- Lifts one corner of an 88 g quadcopter: 0.22 N at 13,000 rpm in hover, 0.37 N at 17,000 rpm. Turns clockwise seen from above.
- Datum: motor axis, and the top of the motor can.
- Shaft: 1.0 mm diameter, ends 5 mm up. A bearing boss, 3 mm across, stands 0.4 mm up.
- Drive torque 2.7 mN m in a climb, 4 mN m at most.
- Neighbouring rotors have their axes 80.6 mm away, in the same plane.
- The craft's domed lid lies under the inner part of the sweep: 0.8 mm above datum at 38 mm from the axis, lower nearer to it.
- Users pull it off and push it on by hand, without tools.
- 0 to 40 °C; blades will hit furniture.
- 400,000 a year.

PA6 suits a blade that strikes things, because it bends before it breaks. Injection moulding gives the twisted blades and the hub in one shot.

Two blades reach 38 mm, which leaves about 4.4 mm between neighbouring discs. The chord is widest, about 9.4 mm, at half radius. The leading edge is the higher one, and the pitch falls from 15° near the hub to 12° at the tip. Thickness runs from 1.2 to 0.7 mm, with 0.4 mm edges that still fill. At 17,000 rpm a blade of about 0.2 g pulls some 13 N on roughly 4 mm² at the hub, about 3 MPa.

The hub is 4.7 mm across and 6.6 mm high, and carries the blades high enough to pass about 2.3 mm over the lid. Its bore is 1.08 mm with three flats, 0.93 mm between them. The flats bite the shaft, and the gaps beside them let air out. A recess underneath adds 0.3 mm of clearance over the bearing boss.

CAD program (FreeCAD, mm):

```python
"""Clockwise propeller. z = 0 is the hub's underside, 0.6 mm above the top of the motor can."""

from math import acos, cos, pi, radians, sin, tan

import FreeCAD as App
import Part
from FreeCAD import Vector

DRAFT = 0.6
MOTOR_SEAT_Z = 12.7
MOTOR_L = 20
MOTOR_TOP_Z = MOTOR_SEAT_Z + MOTOR_L
SHAFT_OUT = 5
HUB_D = 4.7
HUB_H = 6.6
HUB_Z = MOTOR_TOP_Z + 0.6
HUB_BORE = 1.08
HUB_GRIP = 0.93  # between the bore's three flats, which bite the shaft and let the air out
HUB_RECESS = (3.3, 0.3)  # clears the motor's bearing boss
HUB_PARTING = 3
BLADE_ROWS = [(1, 1.6, 3.7, -1.7, 2.6, 1.3), (7, 2.9, 4.0, -3.4, 2.3, 1.0), (13, 3.8, 4.2, -4.4, 2.1, 0.85), (19, 4.3, 4.3, -4.8, 2.1, 0.8),
              (25, 4.3, 4.4, -4.6, 2.2, 0.75), (31.5, 3.8, 4.3, -3.9, 2.4, 0.7), (38, 3, 4.1, -3, 2.8, 0.7)]
BLADE_EDGE = 0.4
BLADE_CAMBER = 0.04


def turned(points):
    """A half section (radius, height), revolved about z."""
    outline = [Vector(x, 0, z) for x, z in points]
    section = Part.Face(Part.makePolygon(outline + outline[:1]))
    return section.revolve(Vector(0, 0, 0), Vector(0, 0, 1), 360)


def blade_edges(row, hand):
    x, lead_y, lead_z, trail_y, trail_z, _ = row
    lead, trail = Vector(x, hand * lead_y, lead_z), Vector(x, hand * trail_y, trail_z)
    return lead, (lead + trail) * 0.5 + Vector(0, 0, BLADE_CAMBER * (lead - trail).Length), trail


def blade_section(row, hand):
    lead, middle, trail = blade_edges(row, hand)
    edge, half = Vector(0, 0, BLADE_EDGE / 2), Vector(0, 0, row[5] / 2)
    return Part.Wire([
        Part.Arc(lead + edge, middle + half, trail + edge).toShape(),
        Part.LineSegment(trail + edge, trail - edge).toShape(),
        Part.Arc(trail - edge, middle - half, lead - edge).toShape(),
        Part.LineSegment(lead - edge, lead + edge).toShape(),
    ])


def bore_section():
    """The bore's circle, cut by three flats."""
    def at(angle):
        return Vector(HUB_BORE / 2 * cos(angle), HUB_BORE / 2 * sin(angle), 0)

    half = pi / 3 - acos(HUB_GRIP / HUB_BORE)  # half the angle of each arc between two flats
    edges = []
    for i in range(3):
        middle = i * 2 * pi / 3
        following = (i + 1) % 3 * 2 * pi / 3
        edges.append(Part.Arc(at(middle - half), at(middle), at(middle + half)).toShape())
        edges.append(Part.LineSegment(at(middle + half), at(following - half)).toShape())
    return Part.Face(Part.Wire(edges))


hand = -1

r, lean = HUB_D / 2, tan(radians(DRAFT))
hub = turned([(0, 0), (r - HUB_PARTING * lean, 0), (r, HUB_PARTING), (r - (HUB_H - HUB_PARTING) * lean, HUB_H), (0, HUB_H)])
hub = hub.makeFillet(0.5, [e for e in hub.Edges if isinstance(e.Curve, Part.Circle) and e.CenterOfMass.z > HUB_H - 0.01])
blade = Part.makeLoft([blade_section(row, hand) for row in BLADE_ROWS], True, False, False, 8)
prop = hub.fuse([blade, blade.rotated(Vector(0, 0, 0), Vector(0, 0, 1), 180)]).removeSplitter()

depth = MOTOR_TOP_Z + SHAFT_OUT - HUB_Z
prop = prop.cut(bore_section().extrude(Vector(0, 0, depth)))
recess, step = HUB_RECESS[0] / 2, HUB_RECESS[1]
prop = prop.cut(turned([(0, 0), (recess, 0), (recess - 0.1, step), (0.8, step), (0.4, step + 0.5), (0, step + 0.5)]))

result = prop.removeSplitter()
Part.show(result)
```
